The foremost screw of a drone's battery hatch passes a thin domed plastic skin and pulls on a plywood frame below. A spacer is needed between screw head and frame, fixed in the hatch so that it can't be lost.

- Datum: the frame's top face. The skin is 1.4 mm thick, and its outside lies 8.4 mm up at the screw's axis, falling forward by about 0.2 mm per mm.
- The hatch has a 12.2 mm hole there.
- The screw is an M3 cap screw, head 5.5 mm across and 3 mm high, tightened to 0.3 N m, about 500 N. Its head should not stand in the airstream.
- The frame's hole is 4.2 mm.
- Rain and sun, opened at every battery change; 200 a year.

If the screw clamped the skin itself, the dome would sink and crack, so the bush takes the whole 500 N straight to the frame. On its foot, 11.2 mm across inside the chamfer and less the 4.2 mm hole, that is about 6 MPa, which plywood bears.

It is round with a stepped bore, so I turn it from 6061 bar and paint it. The outside is 12 mm, leaving 0.1 mm all round for glue in the hatch. At 9 mm high it stands 0.6 mm above the skin on the screw's axis; because the skin slopes, the front edge shows more and the rear edge lies just under the surface.

A 6.2 mm counterbore, 3.5 mm deep, sinks the head by 0.5 mm. Below it a 3.4 mm hole clears the screw, with 5.5 mm of metal under the head.

The model, in OpenSCAD:

```openscad
// Low hatch bush.

$fn = 96;

BUSH_D = 12;
LOW_BUSH_H = 9;
BUSH_SINK = 3.5;
BUSH_BORE = 6.2;
CLEAR_3 = 3.4;  // clearance hole
CHAMFER = 0.4;

// A profile of (radius, z) turned about z.
module turned(profile) {
    rotate_extrude()
        polygon(profile);
}

tall = LOW_BUSH_H;

r = BUSH_D / 2;
q = CLEAR_3 / 2;
seat = tall - BUSH_SINK;

turned([
    [q, 0],
    [r - CHAMFER, 0],
    [r, CHAMFER],
    [r, tall - CHAMFER],
    [r - CHAMFER, tall],
    [BUSH_BORE / 2, tall],
    [BUSH_BORE / 2, seat],
    [q, seat]
]);
```
